This upright holds two decks of an indoor robot apart and carries a front plate. Six go into each robot, 1,800 a year.

Take the middle of its front face as datum. The decks' facing surfaces lie 51.5 above and below. Each deck is 2 thick and offers two 4.5 holes, 50 apart, 7.5 behind the front face; M4 × 6 screws come through them from outside. The plate, 63 × 99, lies on the front with four M4 × 6 screws on 40 × 84. Behind some plates hangs a sensor board 54 wide, reaching from 19 below to 17 above the datum, on spacers that start at the plate's back. It must pass through from the front.

Each upright carries about 60 N down, twice that in braking. Nobody can reach behind it with a spanner, and we have no welder. Keep it under 100 wide and 20 deep.

Eight screws arrive from outside and nobody can hold a nut, so the part needs its own threads. Welded nuts are out. I draw collars in 1.5 mm steel and tap them: sheet and collar give 2.8 mm, four turns of M4.

The shape is a channel 72 wide, 103 high and 13 deep. Its flanges stiffen the strips beside the window. An ear folds in from each end of both flanges and lies flat against the deck, with its thread 7.5 behind the front. Notches of 3.5 mm keep the two bends from tearing where they meet.

The 60 × 68 window clears the 54 mm board by 3 mm a side and leaves 8 mm from its edge to the plate screws' centres. A turret punch cuts the blank and forms all eight collars in the flat, where the tap can reach them. Then it is folded, tumbled and powder coated with the threads plugged.

The part in CadQuery (millimetres):

```python
"""Frame. A channel with a window, its front on z = 0. An ear folds in from each end of its flanges; all eight M4 threads lie in drawn collars."""

import cadquery as cq

FRAME_W, FRAME_H, FRAME_DEPTH, FRAME_T, FRAME_BEND_R = 72, 103, 13, 1.5, 1
FRAME_FRONT = 143.5
WINDOW_W, WINDOW_H, WINDOW_R = 60, 68, 1
EAR_L, THREAD_COLLAR_H = 17.5, 1.3
EAR_RELIEF = 3.5  # a notch where two bends meet
DECK_SCREW_R = 136
DECK_SCREW_PITCH = 50
PLATE_SCREWS = (40, 84)
EAR_HOLE_DEPTH = FRAME_FRONT - DECK_SCREW_R

UP = (True, True, False)

outer = FRAME_BEND_R + FRAME_T
channel_l = FRAME_H - 2 * EAR_RELIEF
back = cq.Workplane("XY", origin=(0, 0, -FRAME_DEPTH))

channel = (
    back.box(FRAME_W, channel_l, FRAME_DEPTH, centered=UP)
    .edges("|Y and >Z")
    .fillet(outer)
    .cut(
        back.box(FRAME_W - 2 * FRAME_T, channel_l, FRAME_DEPTH - FRAME_T, centered=UP)
        .edges("|Y and >Z")
        .fillet(FRAME_BEND_R)
    )
)
front = cq.Workplane("XY", origin=(0, 0, -FRAME_T)).box(FRAME_W - 2 * outer, FRAME_H, FRAME_T, centered=UP)
ears = (
    back.box(FRAME_W, FRAME_H, FRAME_DEPTH - outer, centered=UP)
    .edges("|Z")
    .fillet(outer)
    .cut(
        back.box(FRAME_W - 2 * FRAME_T, FRAME_H - 2 * FRAME_T, FRAME_DEPTH - outer, centered=UP)
        .edges("|Z")
        .fillet(FRAME_BEND_R)
    )
    .cut(back.box(FRAME_W - 2 * EAR_L, FRAME_H, FRAME_DEPTH - outer, centered=UP))
)
window = (
    cq.Workplane("XY", origin=(0, 0, -FRAME_T))
    .box(WINDOW_W, WINDOW_H, FRAME_T, centered=UP)
    .edges("|Z")
    .fillet(WINDOW_R)
)
frame = channel.union(front).union(ears).cut(window)

thread_l = FRAME_T + THREAD_COLLAR_H
frame_threads = cq.Workplane("XY").rarray(*PLATE_SCREWS, 2, 2)
frame = frame.union(frame_threads.circle((4 + FRAME_T) / 2).extrude(-thread_l))
frame = frame.cut(frame_threads.circle(2).extrude(-thread_l))

for end in (-1, 1):
    ear_threads = cq.Workplane("XZ", origin=(0, end * FRAME_H / 2, -EAR_HOLE_DEPTH)).rarray(DECK_SCREW_PITCH, 1, 2, 1)
    frame = frame.union(ear_threads.circle((4 + FRAME_T) / 2).extrude(end * thread_l))
    frame = frame.cut(ear_threads.circle(2).extrude(end * thread_l))

result = frame
```
